Each radiator of an oil-cooled transformer needs a level pipe at its foot, which gathers the cooled oil from eleven panels and returns it to the tank.
- Datum: the back of the radiator's flange, which has an 80 bore and meets the pipe's end square.
- The panels stand on the pipe's upper half, at 45 pitch, from 80 to 530. Their feet are cut to fit a tube of 88.9. Inside, each mouth is up to 17 wide along the pipe.
- The openings together must not throttle the pipe.
- A drain boss, 24 across, enters at the lowest line, at 455.
- A 6 thick lug for a tie bar fits round the underside at 521 to 527, and a flat cap closes the far end.
- The bay's wall is 685 from the datum.
- Oil at up to 0.66 bar inside; rain and -25 to 40 °C outside.
- Eight radiators a unit, 200 units a year: 1,600 pipes.

The panels' feet call for an 88.9 tube, so I saw the header from standard steel tube with a 3.2 wall. At 0.66 bar the hoop stress is only 0.066 × 82.5 / (2 × 3.2) = 0.9 MPa, and S235 takes the many welds.

Eleven slots face up, one for each panel. Each is 60 across the tube and 12 along it. The 12 stays inside a panel's 17 mouth, so the slot opens only into the panel and the weld outside it is on whole tube. A slot has 689 mm², and eleven have 7,580. The tube's bore has 5,350, so the slots do not throttle it. Between neighbours 33 of full tube remains.

The drain hole, 24 for the boss, is opposite the slots. That is the lowest line, where the last oil collects.

The tube is 565 long. It ends 35 beyond the middle of the last panel, which leaves room for the cap's weld.

The model, in OpenSCAD:

```openscad
// Lower header.

$fn = 180;

DN80 = 88.9;
PIPE_WALL = 3.2;
RAD_FLANGE_T = 15;
PANEL_PITCH = 45;
PANEL_FIRST = 95;
SHORT_PANELS = 2;
LONG_PANELS = 9;
PANEL_XS = [for (k = [0 : SHORT_PANELS + LONG_PANELS - 1]) PANEL_FIRST + k * PANEL_PITCH];
HEADER_END = 580;
HEADER_SLOT = [60, 12];
DRAIN_PLUG_X = 470;
BOSS_D = 24;
eps = 0.01;

module slot_overall(size) {
    hull()
        for (side = [-1, 1])
            translate([side * (size[0] - size[1]) / 2, 0])
                circle(d = size[1]);
}

// Header tube along z, with a slot toward each panel on the +y side and a plug hole opposite.
module header(start, end, panel_xs, plug_x) {
    difference() {
        cylinder(d = DN80, h = end - start);

        translate([0, 0, -eps])
            cylinder(d = DN80 - 2 * PIPE_WALL, h = end - start + 2 * eps);

        for (x = panel_xs)
            translate([0, 0, x - start])
                rotate([-90, 0, 0])
                    linear_extrude(DN80)
                        slot_overall(HEADER_SLOT);

        translate([0, 0, plug_x - start])
            rotate([90, 0, 0])
                cylinder(d = BOSS_D, h = DN80);
    }
}

header(RAD_FLANGE_T, HEADER_END, PANEL_XS, DRAIN_PLUG_X);
```
